A 4 m gantry beam stands on two welded trucks, and this piece is the seat on top of each, bearing up to 6,000 N of weight and, if one truck is blocked while the other's drive stalls, a twist about the vertical of 3,230 N × 4 m = 12.9 kNm. From the truck's middle, the truck's walls have their outer faces at ±100 mm across and their top edges run to ±315 mm along, 776 mm above the rail's underside; the beam's foot, 198 × 640 mm, must sit at 788 mm, with M12 bolts at ±52 mm across and 0 and ±300 mm along, 10 mm dowels on the centreline at ±300 mm, and a cable bush whose 58 mm flange hangs 2 mm below the foot, 165 mm to one side. The second truck is the same weldment turned end for end, each is lifted by M12 eye bolts before the beam goes on, and 400 seats are needed a year.

Beam and truck must meet on a flat face, which welding would spoil. The cap is therefore laser-cut from 15 mm S235 plate, welded on, and only then faced to 12 mm, tapped and reamed.

At 220 × 660 mm it overhangs the walls by 10 mm at the sides and 15 mm at the ends, which leaves a corner underneath for the fillet welds.

Twist is the hard load. If the two dowels, 600 mm apart, took all of it, each would carry 12,900 / 0.6 = 21,500 N and press on its hole with 21,500 / (10 × 12) = 179 MPa. That is below the plate's 235 MPa yield, before the friction of six bolts is counted. The dowels themselves are worse off: 21,500 N over a section of 78.5 mm² is 274 MPa in shear, more than unhardened pins can be trusted with, so hardened ones must be fitted. The M12 threads are one diameter deep, and the corner ones take the eye bolts for lifting.

Two 64 mm cable holes, 165 mm either side of the middle, let one cap serve both trucks. Each clears the bush's flange by 3 mm all round.

The part in CadQuery (millimetres):

```python
"""Truck cap. Its corner holes take the eye bolts by which the truck is lifted."""

import cadquery as cq

BOTH = (-1, 1)
PEDESTAL_TOP = 776
CAP_HALF, CAP_END, CAP_TOP = 110, 330, 788
FOOT_BOLTS = [(s * 52, y) for s in BOTH for y in (-300, 0, 300)]
FOOT_DOWELS = [(0, s * 300) for s in BOTH]
DOWEL_D = 10
FOOT_CABLE_Y, CABLE_HOLE = -165, 50

t = CAP_TOP - PEDESTAL_TOP
cap = (
    cq.Workplane("XY", origin=(0, 0, PEDESTAL_TOP))
    .rect(2 * CAP_HALF, 2 * CAP_END)
    .extrude(t)
    .edges("|Z")
    .fillet(4)
    .faces(">Z")
    .workplane(origin=(0, 0, CAP_TOP))
    .tag("top")
    .pushPoints(FOOT_BOLTS)
    .hole(12)
    .workplaneFromTagged("top")
    .pushPoints(FOOT_DOWELS)
    .hole(DOWEL_D)
    .workplaneFromTagged("top")
    .pushPoints([(0, s * FOOT_CABLE_Y) for s in BOTH])
    .hole(CABLE_HOLE + 14)
)

result = cap
```
